This part lets the blower's air out through the rear wall of a round floor-cleaning robot, and keeps fingers out.

- Datum: the robot's upright axis, heights from the floor.
- Opening, seen from behind: 93.5 wide at height 23, 95 at 33, 87 at 57.5, with 6 mm corners.
- The outside must continue the body's wall: radius 128.3 at height 23, 129 at 33, 127 at 47, 121.5 at 61.
- Two shells meet at height 33. Their walls are 1.8 thick, and 2.3 at the joint. The grille goes into the lower one from above, before the upper one closes.
- Behind the opening, cheeks stand 49.8 either side of centre. Stops face its side edges 115 behind the axis, up to height 33. Three ribs of the upper shell back its top edge: they reach out to radius 118.9, and down to height 55.
- Air: about 2 L/s, with little back pressure.
- Quantity: 200,000 a year.

The two shells can trap the grille, so it needs no screws. A flange 1.2 thick runs round the back and reaches 2 mm past the opening at the sides and foot, and 1 mm at the top. It sits 0.15 behind the shells' inner faces. The visible face follows the body's curve with 0.2 clearance all round.

Air leaves through 81 Y-shaped holes in seven staggered rows. Their slots are 1.4 wide, too narrow for a finger. Each hole opens 8.3 mm² at its outer end, so together they give 670 mm², and 2 L/s leaves at 3.0 m/s if it spreads evenly. The three-armed shape gives more area than a round hole 1.4 across, and leaves 2.5 to 3.1 mm of plastic between neighbours in a row.

Between one row and the next, arms of 2.7 would leave too little: 0.75 mm in the middle, and only 0.4 mm at the ends of the top two rows, where the plastic may not fill and would crack easily. So the arms are 2.4 long (`GRILLE_ARM`), which leaves 1.2 mm in the middle and 0.9 mm at those ends. The air leaves faster through the smaller holes, but 3.0 m/s is still gentle.

It is moulded in ABS and pulled rearward. All holes run parallel in that direction, so plain pins form them despite the curved wall. Without draft the plastic would shrink tight onto 81 pins, so each pin narrows rearward by 0.5° a side. A slot is 1.4 wide at the wall's inner face, and less than 0.05 mm narrower at the outer one.

CAD program (CadQuery, mm):

```python
"""Grille."""

from math import radians, tan
import cadquery as cq

WALL = 1.8
PLAY = 0.2
BODY_R = 129.0
BELLY_Z = 8.0
SEAM_Z = 33.0
SHOULDER_Z = 61.0
BILGE_R = 127.2
SHOULDER_R, FLANK_BULGE = 121.5, (127.0, 47.0)
RIM_WALL = 2.3
GRILLE_W, GRILLE_Z0, GRILLE_Z1, GRILLE_CORNER = 95.0, 23.0, 57.5, 6.0
GRILLE_TOP_W, GRILLE_FOOT_W = 87.0, 93.5
# The top row's height keeps its arms below the ribs, and lets no arm end just on the wall's edge at SEAM_Z, where the cut would fail
GRILLE_COLUMNS, GRILLE_ROWS, GRILLE_PITCH, GRILLE_FAN, GRILLE_TOP_ROW = 12, 7, (6.8, 4.35), 0.1, 53.4
GRILLE_ARM, GRILLE_SLOT, GRILLE_FLANGE = 2.4, 1.4, 2.0
GRILLE_DRAFT = 0.5  # a side, on the pins that form the holes


def hull(inset=0.0, rim=0.0):
    """The body up to the shoulder, inset from its outside; rim is the inset at the seam."""
    shoulder = (SHOULDER_R - inset * 0.8, SHOULDER_Z - inset * 0.75)
    return (
        cq.Workplane("XZ")
        .moveTo(0, BELLY_Z + inset)
        .lineTo(BILGE_R - inset, BELLY_Z + inset)
        .lineTo(BODY_R - rim, SEAM_Z)
        .threePointArc((FLANK_BULGE[0] - inset * 1.08, FLANK_BULGE[1]), shoulder)
        .lineTo(0, shoulder[1])
        .close()
        .revolve(360, (0, 0, 0), (0, 1, 0))
    )


def grille_block(grow=0.0):
    """The grille seen from behind: widest at the seam, so that both notches have draft."""
    right = [
        (GRILLE_FOOT_W / 2 + grow, GRILLE_Z0 - grow),
        (GRILLE_W / 2 + grow, SEAM_Z),
        (GRILLE_TOP_W / 2 + grow, GRILLE_Z1 + grow),
    ]
    return (
        cq.Workplane("XZ", origin=(0, -100, 0))
        .polyline(right + [(-x, z) for x, z in reversed(right)])
        .close()
        .extrude(40)
        .edges("|Y and (>Z or <Z)")
        .fillet(GRILLE_CORNER + grow)
    )


def make_pin():
    """A three-armed pin along y that narrows outwards."""
    # The pin's foot is 5 inside the outer face; the pin has the slot's width 2.5 further out, at the inner face
    slope = tan(radians(GRILLE_DRAFT))
    tip, h = GRILLE_ARM - GRILLE_SLOT / 2, GRILLE_SLOT / 2 + 2.5 * slope
    end = h - 8 * slope
    bar = (
        cq.Workplane("XY")
        .polyline([(-h, 5), (-end, -3), (end, -3), (h, 5)])
        .close()
        .extrude(-tip)
    )
    round_end = (
        cq.Workplane("XY", origin=(0, 0, -tip))
        .polyline([(0, 5), (0, -3), (end, -3), (h, 5)])
        .close()
        .revolve(180, (0, 0, 0), (0, 1, 0))
    )
    arm = bar.union(round_end)
    pin = arm
    for angle in (120, 240):
        pin = pin.union(arm.rotate((0, 0, 0), (0, 1, 0), angle))
    return pin.solids().val()


def make_grille():
    dx, dz = GRILLE_PITCH
    counts = [GRILLE_COLUMNS - row % 2 for row in range(GRILLE_ROWS)]
    holes = [
        ((k - (n - 1) / 2) * (dx + GRILLE_FAN * row), GRILLE_TOP_ROW - row * dz)
        for row, n in enumerate(counts)
        for k in range(n)
    ]

    # How far behind the axis the outer face lies, within 0.2
    def skin(x, z):
        return ((BODY_R - ((z - SEAM_Z) / 10) ** 2) ** 2 - x**2) ** 0.5

    pin = make_pin()
    pins = (
        cq.Workplane("XY")
        .pushPoints([(x, -skin(x, z), z) for x, z in holes])
        .eachpoint(lambda loc: pin.moved(loc))
    )

    below_top = cq.Workplane("XY", origin=(0, -120, 0)).box(120, 60, GRILLE_Z1 + 1, centered=(True, True, False))
    frame = grille_block(GRILLE_FLANGE).intersect(below_top).cut(grille_block(-1.6))
    flange = (
        hull(WALL + 0.15, RIM_WALL + 0.15)
        .cut(hull(WALL + 1.35, RIM_WALL + 1.35))
        .intersect(frame)
    )
    return (
        hull()
        .cut(hull(WALL + 0.35, RIM_WALL + 0.35))
        .intersect(grille_block(-PLAY))
        .union(flange)
        .cut(pins)
    )


result = make_grille()
```
